A bellows-sealed nitrogen valve is opened by an air cylinder. The bonnet joins valve body and cylinder, and houses the bellows in air.

Heights count from the gas line's axis.
- Body: M20 × 1 thread up to its top at 17 mm. The bonnet must press the bellows' flange, 18.8 mm across, down at 10 mm.
- Bellows and stem collar: 13 mm across; the collar's top is at 26 mm when shut and must stop after 2 mm of lift.
- Stem above: 6 mm in diameter.
- Cylinder: 35 mm across, underside at 31 mm, M12 × 1 thread inside. At 42 mm lies the stem's O-ring, in a seat 8.4 mm across, to be kept in from below.
- The collar has a 2 mm cross hole at 24 mm. There the stem must be held against 0.5 N m during assembly.
- The bellows' room must breathe.
- Spring pull, shut: 115 N. Stop, open: 290 N of air - 145 N of spring = 145 N.
- 100 a year.

The bellows keeps the gas away from this piece, so plain 304 will do. I turn it from hexagon bar of 22 mm, which leaves spanner flats between its two threads.

The lower end presses on the bellows' flange at 10 mm. The hexagon starts at 17.5 mm, 0.5 mm above the body, so the flange is clamped before the hexagon can touch.

Inside, a 14 mm room gives the bellows 0.5 mm all round. Its roof at 28 mm stops the collar after exactly 2 mm. A 6.4 mm bore above lets the stem pass without rubbing.

The cylinder sits on a shoulder at 31 mm. Beyond the M12 thread, a plain nose reaches 41.8 mm and keeps the O-ring in. The neck's thinnest section, 10.4 mm outside, bears 115 / 53 mm² = 2 MPa.

A 2 mm hole runs through both walls at 24 mm. A pin through it and the collar holds the stem during assembly; afterwards the room breathes through it.

The part in FreeCAD (millimetres):

```python
"""Vent valve bonnet. It holds the bellows' flange on its ledge, stops the stem, and carries the cylinder."""

import math
import FreeCAD as App
import Part
from FreeCAD import Vector

Y = Vector(0, 1, 0)
Z = Vector(0, 0, 1)
UNDERCUT_L = 2
UNDERCUT_DEEP = 1.6
VALVE_STROKE = 2
VALVE_ROOM = 14
VALVE_LEDGE = 7
BELLOWS_FLANGE_T = 3
BELLOWS_L = 12
TOMMY_HOLE = 2  # a pin through bonnet and collar holds the stem while its piston is tightened, so that the bellows takes no torque
STEM_COLLAR_T = 4
STEM_ROD = 6
BONNET_AF, BONNET_HEX, BONNET_COLLAR = 22, (17.5, 29), 18
BONNET_THREAD, NECK_THREAD, NECK_L, NECK_NOSE = (20, 1), (12, 1), 11, 3  # threads are (diameter, pitch)
CYLINDER_Z = (31, 73)


def rod(d, z0, z1):
    return Part.makeCylinder(d / 2, z1 - z0, Vector(0, 0, z0))


def turned(*profile):
    """A closed profile of (diameter, z), turned about z."""
    points = [Vector(d / 2, 0, z) for d, z in profile]
    return Part.Face(Part.makePolygon(points + points[:1])).revolve(Vector(0, 0, 0), Z, 360)


def hexagon(across_flats, z):
    r = across_flats / 2 / math.cos(math.pi / 6)
    points = [Vector(r * math.cos(i * math.pi / 3), r * math.sin(i * math.pi / 3), z) for i in range(6)]
    return Part.Face(Part.makePolygon(points + points[:1]))


def screwed(thread, tip, shoulder):
    """The profile of a male thread, from its chamfered tip to the relief at its shoulder."""
    d, pitch = thread
    way = math.copysign(1, shoulder - tip)
    root, relief = d - UNDERCUT_DEEP * pitch, shoulder - way * UNDERCUT_L * pitch
    return [(root, tip), (d, tip + way * (d - root) / 2), (d, relief), (root, relief), (root, shoulder)]


BELLOWS_Z = VALVE_LEDGE + BELLOWS_FLANGE_T
COLLAR_Z = BELLOWS_Z + BELLOWS_L
BONNET_VENT = Vector(0, -BONNET_AF / 2, COLLAR_Z + STEM_COLLAR_T / 2)
BONNET_ROOF, ROD_RING_Z = COLLAR_Z + STEM_COLLAR_T + VALVE_STROKE, CYLINDER_Z[0] + NECK_L

(low, high), base, bore = BONNET_HEX, CYLINDER_Z[0], STEM_ROD + 0.4
neck, nose = screwed(NECK_THREAD, ROD_RING_Z - NECK_NOSE, base), ROD_RING_Z - 0.2

bonnet = turned(*screwed(BONNET_THREAD, BELLOWS_Z, low), (BONNET_COLLAR, high), (BONNET_COLLAR, base), *reversed(neck), (neck[0][0], nose), (0, nose), (0, BELLOWS_Z))
bonnet = bonnet.fuse(hexagon(BONNET_AF, low).extrude(Z * (high - low))).removeSplitter()
bonnet = bonnet.cut(rod(VALVE_ROOM, BELLOWS_Z, BONNET_ROOF))
bonnet = bonnet.cut(rod(bore, BONNET_ROOF, nose))
bonnet = bonnet.cut(Part.makeCylinder(TOMMY_HOLE / 2, BONNET_AF, BONNET_VENT, Y))

result = bonnet.removeSplitter()
Part.show(result)
```
